Needed: the fixed core of a drone's outrunner motor, holding its winding and its shaft bearings. Heights are from the top of the pod's 4 mm deck.
- Deck: a central recess 30 mm wide and 2 mm deep; four M4 screws from below on a 19.5 mm radius, at 45° to the arm.
- Bearings 12 x 24 x 6: from -2 to 4 and from 25 to 31 mm, with a loose spacer between. The recess floor closes the stack below.
- Stator: bore 58 mm, from 5 to 29 mm. Its coils start 63 mm across and hang down to 1.5 mm.
- The rotor's ceiling is at 34 mm.
- Cooling air rises through the deck at 21 mm radius, on the four axes between the screws.
- Loads: 156 N upward through the bearings, 7 N m of torque.
- 600 a year.

Stator and bearings must share one axis, so I turn the piece from 6061-T6, with the stator's seat, the spigot and the 24 mm bearing bore in one chucking. The bar is held at the lip's end, and a back-turning tool cuts the seat behind the flange. Aluminium also leads heat out of the winding.

A 1 mm lip at the top of the bore stops the upper bearing and takes the rotor's pull. Sheared round 24 mm, it sees only about 2 MPa. The stator is bonded on a 57.94 mm seat. There 7 N m makes 241 N over 4,370 mm², a negligible load for glue.

The 61 mm flange stays inside the coils and alone sits on the deck. The spigot only centres, and ends 0.3 mm above the recess floor, so the two faces can't fight. Between hub and rim the piece is milled out down to a 6 mm web, which is tapped for the screws. Four 10 mm holes let the air through, to cool the 2 mm rim behind the stator.

The model, in build123d:

```python
"""Stator carrier. z points up, and z = 0 lies 9 mm below the top of the deck."""

import math
from typing import NamedTuple
from build123d import *

Z = Vector(0, 0, 1)
PITCH = {2.5: 0.45, 3: 0.5, 4: 0.7, 5: 0.8, 6: 1.0, 8: 1.25}  # metric coarse threads
CLEAR = {2.5: 2.9, 3: 3.4, 4: 4.5, 5: 5.5, 6: 6.6}  # clearance holes
LEAD_IN = 0.5
DECK_Z = 9
DECK_T = 4
BEARING_OD = 24
BEARING_W = 6
BEARING_Z = (7, 34)
LIP_D = 21.5
CARRIER_SPIGOT, CARRIER_FLANGE, CARRIER_WEB_Z, CARRIER_HUB, CARRIER_TOP, CARRIER_RIM, CARRIER_SCREW_R = 30, 61, 15, 28, 41, 2, 19.5
SPIGOT_RELIEF = 0.3  # the carrier seats on its flange alone: the spigot ends above the floor of its recess
BYPASS_D, BYPASS_R = 10, 21  # air rises through the carrier and cools the stator's bore
STATOR_BORE = 58
STATOR_Z = (14, 38)


class Bore(NamedTuple):
    """A hole from a point along a direction. kind: drill, ream, tap or flat (a counterbore or spot face)."""
    at: Vector
    along: Vector
    d: float
    depth: float
    kind: str = "drill"


def pilot_depth(hole):
    """How deep the tap drill goes: two pitches past the thread."""
    return hole.depth + 2 * PITCH[hole.d]


def drill(holes):
    """Cuts the holes out of the part that is being built."""
    cutters = []
    for hole in holes:
        plane = Plane(hole.at, z_dir=hole.along)
        cutters.append(Solid.make_cylinder(hole.d / 2, hole.depth, plane))
        if hole.kind == "tap":
            cutters[-1] = cutters[-1].fuse(Solid.make_cylinder((hole.d - PITCH[hole.d]) / 2, pilot_depth(hole), plane))
    add(cutters, mode=Mode.SUBTRACT)


def polar(r, angle):
    return r * math.cos(math.radians(angle)), r * math.sin(math.radians(angle))


def ring(r, count, start=0):
    return [polar(r, start + 360 * k / count) for k in range(count)]


def outline(points, radius=0, mode=Mode.ADD):
    """A polygon in the sketch that is being built, with its corners rounded."""
    area = sum(a[0] * b[1] - a[1] * b[0] for a, b in zip(points, [*points[1:], points[0]]))
    face = Face(Wire.make_polygon([Vector(*p) for p in (points if area > 0 else points[::-1])]))
    add(face.fillet_2d(radius, face.vertices()) if radius else face, mode=mode)


def spun(profile, axis=Axis.Z):
    """A solid of revolution from (diameter, place along the axis) corners."""
    with BuildPart() as part:
        with BuildSketch(Plane.XZ if axis == Axis.Z else Plane.XY):
            outline([(d / 2, s) if axis == Axis.Z else (s, d / 2) for d, s in profile])
        revolve(axis=axis)
    return part.part


def sleeve(outside, bore, z0, z1):
    return spun([(bore, z0), (outside, z0), (outside, z1), (bore, z1)])


CARRIER_SCREWS = [Bore(Vector(x, y, DECK_Z - DECK_T), Z, CLEAR[4], DECK_T) for x, y in ring(CARRIER_SCREW_R, 4, 45)]
BYPASS_HOLES = [Bore(Vector(x, y, CARRIER_WEB_Z), -Z, BYPASS_D, CARRIER_WEB_Z - DECK_Z) for x, y in ring(BYPASS_R, 4)]
BEARING_TOP = BEARING_Z[1] + BEARING_W
CARRIER_SEAT = STATOR_BORE - 0.06  # bond line
SPIGOT_END = BEARING_Z[0] + SPIGOT_RELIEF
CARRIER_FOOT = [(CARRIER_SPIGOT - 0.06, SPIGOT_END), (CARRIER_SPIGOT - 0.06, DECK_Z), (CARRIER_FLANGE, DECK_Z), (CARRIER_FLANGE, STATOR_Z[0])]
CARRIER_HEAD = [(CARRIER_SEAT, STATOR_Z[0]), (CARRIER_SEAT, STATOR_Z[1] - LEAD_IN), (CARRIER_SEAT - 1, STATOR_Z[1]), (CARRIER_HUB, STATOR_Z[1]), (CARRIER_HUB, CARRIER_TOP)]
CARRIER_INSIDE = [(BEARING_OD + 1, SPIGOT_END), (BEARING_OD, SPIGOT_END + LEAD_IN), (BEARING_OD, BEARING_TOP), (LIP_D, BEARING_TOP), (LIP_D, CARRIER_TOP)]
CARRIER_HOLES = [Bore(Vector(h.at.X, h.at.Y, CARRIER_WEB_Z), -Z, 4, CARRIER_WEB_Z - DECK_Z + 1.5, "tap") for h in CARRIER_SCREWS]

with BuildPart() as carrier:
    add(spun(CARRIER_FOOT + CARRIER_HEAD + CARRIER_INSIDE[::-1]))
    add(sleeve(STATOR_BORE - 2 * CARRIER_RIM, CARRIER_HUB, CARRIER_WEB_Z, CARRIER_TOP), mode=Mode.SUBTRACT)
    drill(CARRIER_HOLES + BYPASS_HOLES)

result = carrier.part
```
